At each end of a pallet vehicle a pin rises to hold the load. This part carries the pin's guide, its drive and a docking sensor. The datum is the pin's axis and the deck plate; x points to the station.

- Guide: 50 mm tube under an 84 mm flange, which rests 57 mm above the plate and has three M4 screws on a 68 mm circle.
- Drive bracket, hung from above: two M4 screws at x −39, 50 and 90 to one side, with 0.5 mm of adjustment.
- Sensor, hung likewise: two M4 screws at x 31, 86 and 114 to the same side. Its eyes, 28 mm over both, look out 20 mm above the plate.
- Four M8 threads in the deck at x −33 and 17, 200 to each side.
- Room: x −84 to 56, 230 to each side, 80 high.
- The pallet pushes the pin along x with 1800 N, 60 mm above the flange's seat.
- Hands reach it; dusty. 200 a year.

The pin tries to tip its guide with 1800 x 60 N mm, or 108 N m. If a strip of the top as wide as the flange takes half of that on each side, 5 mm sheet sees about 155 MPa. S355MC bears this with margin, and is a cold-forming grade that bends at one thickness, where plain S355 could crack.

The shape is a hat with feet at its two ends, 360 mm long between them and 123 mm wide. Front and back walls are bent down from the same sheet, and ears cover the corners, so that hands are kept from the gears and the sensor. The reliefs of the bends stay open, though: 8 mm wide and 13 mm high at both edges of each foot, and about 10 mm across at each upper corner. No finger reaches the gears through them, but dust gets in, as it does through the 1 mm slots beside the ears, under the long walls and round the sensor's eyes in their window. So the reliefs, the slots and the lower edges of the long walls must be closed with sealant when the housing is fitted, and a frame of soft foam round the eyes must fill the 5 mm between the sensor and the front wall. The long walls end 0.5 mm above the deck, so that only the feet bear.

The guide's hole is 50.5 mm. The drive's holes are 5.5 mm for M4 screws, which gives the adjustment. A 36 x 26 mm window in the front serves the sensor. Outer corners are rounded to 1 mm and edges broken for hands.

The model, in FreeCAD:

```python
"""Stop housing. The origin is on the pin's axis in the top face, 57 above the deck plate; the constants count from the vehicle's middle and the floor."""

import math
import FreeCAD as App
import Part
from FreeCAD import Vector

EDGE_BREAK, HAND_HOLE = 0.2, 50  # cut edges that a hand meets are broken: outlines, and openings from this size up
TOP_Z = 435
STOP_X = 744
HOUSING_BACK, HOUSING_FRONT, HOUSING_Y, HOUSING_Z, HOUSING_T, HOUSING_FOOT, HOUSING_CORNER_R = 674, 797, 180, 492, 5, 35, 1
HOUSING_SCREWS = [(x, side * (HOUSING_Y + 20)) for side in (-1, 1) for x in (711, 761)]
STOP_GUIDE_D = 50
STOP_PCD = 68
STOP_HOLE = STOP_GUIDE_D + 0.5
WORM_BRACKET_SCREWS = [(705, 50), (705, 90)]
DOCK_X = 775
DOCK_Y = 100
DOCK_Z = 455
DOCK_SCREWS = 28
CLEAR = {3: 3.4, 4: 4.5, 5: 5.5, 6: 6.6, 8: 9, 10: 11, 12: 13.5}

YZ = App.Rotation(Vector(1, 1, 1), 120)  # x along y, y up
XZ = App.Rotation(Vector(1, 0, 0), 90)  # x along x, y up


def sin(degrees):
    return math.sin(math.radians(degrees))


def cos(degrees):
    return math.cos(math.radians(degrees))


def pair(apart):
    """Two points on x about the origin."""
    return [(-apart / 2, 0), (apart / 2, 0)]


def ring(diameter, count, start=0):
    """Points on a bolt circle."""
    return [(diameter / 2 * cos(start + 360 * k / count), diameter / 2 * sin(start + 360 * k / count)) for k in range(count)]


def outline(corners):
    """A face through these corners, each a point and its radius."""
    bends = []
    for k, (p, radius) in enumerate(corners):
        if radius:
            a = (corners[k - 1][0] - p).normalize()
            b = (corners[(k + 1) % len(corners)][0] - p).normalize()
            half = a.getAngle(b) / 2
            reach = radius / math.tan(half)
            middle = p + (a + b).normalize() * (radius / math.sin(half) - radius)
            bends.append((p + a * reach, middle, p + b * reach))
        else:
            bends.append((p, None, p))
    edges = []
    for k, (start, middle, stop) in enumerate(bends):
        if middle is not None:
            edges.append(Part.Arc(start, middle, stop).toShape())
        edges.append(Part.makeLine(stop, bends[(k + 1) % len(bends)][0]))
    return Part.Face(Part.Wire(edges))


def span(x0, x1, y0, y1, radius=0):
    """A rectangle from edge to edge."""
    return outline([(Vector(a, b, 0), radius) for a, b in ((x0, y0), (x1, y0), (x1, y1), (x0, y1))])


def dots(diameter, points, z, depth):
    """Upright cylinders of one size, from z up."""
    return [Part.makeCylinder(diameter / 2, depth, Vector(a, b, z)) for a, b in points]


def strip(points, thickness, radius):
    """The section of a bent sheet: one face runs through the points, the metal lies to their left, and each bend has this inner radius."""
    path = [Vector(a, b, 0) for a, b in points]
    ways = [(b - a).normalize() for a, b in zip(path, path[1:])]
    normals = [Vector(-w.y, w.x, 0) for w in ways]
    other = [p + (a + b) * (thickness / (1 + a.dot(b))) for p, a, b in zip(path, normals[:1] + normals, normals + normals[-1:])]
    left = [a.cross(b).z > 0 for a, b in zip(ways, ways[1:])]
    path_radii = [0] + [radius + thickness if turn else radius for turn in left] + [0]
    other_radii = [0] + [radius if turn else radius + thickness for turn in left] + [0]
    return outline(list(zip(path, path_radii)) + list(zip(other, other_radii))[::-1])


def brushed(sheet, thickness, edge, smallest=HAND_HOLE):
    """A sheet with its outline and openings broken on both sides; an edge of 0 leaves it as the laser cuts it."""
    if not edge:
        return sheet
    # the brushes also dress the rims of the smaller holes, which are drawn square
    cut, sides = [], []
    for face in sheet.Faces:
        broad = 2 * face.Area > thickness * sum(e.Length for e in face.Edges)
        (sides if broad else cut).append(face)
    rims = [e for face in sides for wire in face.Wires if round(wire.Length / math.pi, 1) >= smallest for e in wire.Edges]
    return sheet.makeChamfer(edge, [e for face in cut for e in face.Edges if any(e.isSame(rim) for rim in rims)])


edge = EDGE_BREAK

back, front, t = HOUSING_BACK - STOP_X, HOUSING_FRONT - STOP_X, HOUSING_T
y, low, bend = HOUSING_Y, TOP_Z - HOUSING_Z, 2 * HOUSING_T

hat = strip([(y + HOUSING_FOOT, low + t), (y, low + t), (y, 0), (-y, 0), (-y, low + t), (-y - HOUSING_FOOT, low + t)], t, t)
hat.Placement = App.Placement(Vector(back + bend + 3, 0, 0), YZ)
housing = hat.extrude(Vector(front - back - 2 * bend - 6, 0, 0))

ends = strip([(front, low + 0.5), (front, 0), (back, 0), (back, low + 0.5)], t, t)
ends.Placement = App.Placement(Vector(0, y - bend - 3, 0), XZ)
pieces = [ends.extrude(Vector(0, -2 * (y - bend - 3), 0))]
for x in (back, front - t):  # ears close the corners
    pieces.append(Part.makeBox(t, 2 * y, -bend - 3 - (low + 0.5), Vector(x, -y, low + 0.5)))
for offset in (-y, y - t):
    pieces.append(Part.makeBox(front - back - 2 * t - 2, t, -low - 2 * bend - 6, Vector(back + t + 1, offset, low + bend + 3)))
housing = housing.fuse(pieces).removeSplitter()

across = [e for e in housing.Edges if round(e.Length, 1) == t and abs(e.CenterOfMass.y) > y - t]
housing = housing.makeFillet(HOUSING_CORNER_R, [e for e in across if round(abs(e.CenterOfMass.y)) >= y or not back + bend < e.CenterOfMass.x < front - bend])  # outer corners of ears and feet

holes = dots(STOP_HOLE, [(0, 0)], -t, t)
holes += dots(4, ring(STOP_PCD, 3), -t, t)
holes += dots(CLEAR[5], [(a - STOP_X, b) for a, b in WORM_BRACKET_SCREWS], -t, t)  # wide for their M4 screws, to set the mesh
holes += dots(CLEAR[4], [(DOCK_X - STOP_X, DOCK_Y + a) for a, _ in pair(DOCK_SCREWS)], -t, t)
holes += dots(CLEAR[8], [(a - STOP_X, b) for a, b in HOUSING_SCREWS], low, t)
window = span(-18, 18, -13, 13, 2)
window.Placement = App.Placement(Vector(front, DOCK_Y, DOCK_Z - HOUSING_Z), YZ)
holes.append(window.extrude(Vector(-t, 0, 0)))
housing = housing.cut(holes)

result = brushed(housing, t, edge, smallest=HAND_HOLE / 2)  # with the window of the docking link
Part.show(result)
```
